A toughened glass window, 60 mm across and 6 thick, is held in an aluminium cover by a threaded aluminium ring screwed up behind it. We need something between ring and glass, so that metal never grinds on the glass as the ring turns and small errors of flatness do not crack it.

Measure from the back of the glass. The ring has a 51 mm bore and an M64 x 1 thread; tightened, its face stops 0.8 mm from the glass. The part has to pass through the cover's M64 x 1 thread, 62.9 mm inside its crests, and may not show within the ring's bore. Weather is sealed elsewhere, in front of the glass. Temperatures run from -10 to 70 °C. Yearly quantity 3,000.

The gap is 0.8 mm, so 1 mm sheet is squeezed by a fifth: enough to take up unevenness while staying firm under the ring. NBR suits the temperature and is cheap in sheet.

It is a plain flat ring, stamped with a steel-rule die. A 51 mm hole, matching the ring's bore, would leave the rubber no room to spread: squeezed by 0.2 mm over the 4.5 mm between the bore and the glass's edge, it would push out 0.9 mm² of section, about half of it inward, so some 0.6 mm would show within the bore, and up to 0.8 mm where the cushion lies off centre. The hole is therefore 54 mm, which sets the edge back 1.5 mm. Only 3 mm of width is then squeezed, which pushes out 0.6 mm², so the edge spreads some 0.4 mm inward; with 0.2 mm of shift it still lies 0.9 mm outside the bore. The outside is 62.5, which passes the thread with 0.2 mm to spare all round and overhangs the glass by 1.25 mm, so the glass's edge is covered even if the cushion lies off centre. The web is 4.25 mm wide, stiff enough to lay in by hand without twisting.

The part in CadQuery (millimetres):

```python
"""Window cushion."""

import cadquery as cq

CUSHION_D = 62.5
CUSHION_T = 1
CUSHION_BORE = 54  # set back from the ring's 51 bore, so that the squeezed rubber stays out of sight

result = (
    cq.Workplane("XY")
    .circle(CUSHION_D / 2)
    .circle(CUSHION_BORE / 2)
    .extrude(CUSHION_T)
)
```
